At each end of a linear slide a steel cover strip, 31 mm wide and 0.1 mm thick, has to be held flat on an aluminium block without creasing. Taking the block's end and centre line as datum, the block has M4 threads 7.5 mm to each side and 5.5 mm in, shoulders stand 15.8 mm to each side, at the motor end a wall 8 mm high rises right at the datum, a moving part that presses on the strip stops 11.3 mm in, and a moving cover passes 4.7 mm above the strip, over button heads 2.2 mm high. The strip hardly pulls, the place is dusty but dry, and 3,000 are needed a year.

This only has to spread the pressure of two screws over the strip's end, so a flat plate does it. I cut it by laser from 1 mm stainless 304 and tumble it, so that no sharp edge marks the thin strip.

It is 30 mm wide, nearly the full strip, with 0.8 mm to each shoulder. It is 10.5 mm long and centred on the screws, so it runs from 0.25 mm to 10.75 mm in from the end, clear of the wall at the motor end and short of the moving part at 11.3 mm. The corners have a 1 mm radius.

The height is no trouble: 1 mm of plate and a 2.2 mm head leave 1.5 mm under the passing cover. Two 4.5 mm holes, 15 mm apart, give the M4 screws normal clearance. The plate is the same both ways round, so it can't be fitted wrongly and one part serves both ends.

CAD program (build123d, mm):

```python
"""Strip clamp. The origin is the middle of its underside, 5.5 mm in from the block's end; Y runs along the slide."""

from build123d import *

CLEARANCE = {2.5: 2.9, 3: 3.4, 4: 4.5}
STRIP_INSET = 0.5
CLAMP_W = 30
CLAMP_L = 11
CLAMP_T = 1
CLAMP_R = 1
CLAMP_SCREW_X = 7.5

with BuildPart() as clamp:
    with BuildSketch():
        RectangleRounded(CLAMP_W, CLAMP_L - STRIP_INSET, CLAMP_R)
        with GridLocations(2 * CLAMP_SCREW_X, 0, 2, 1):
            Circle(CLEARANCE[4] / 2, mode=Mode.SUBTRACT)
    extrude(amount=CLAMP_T)

result = clamp.part
```
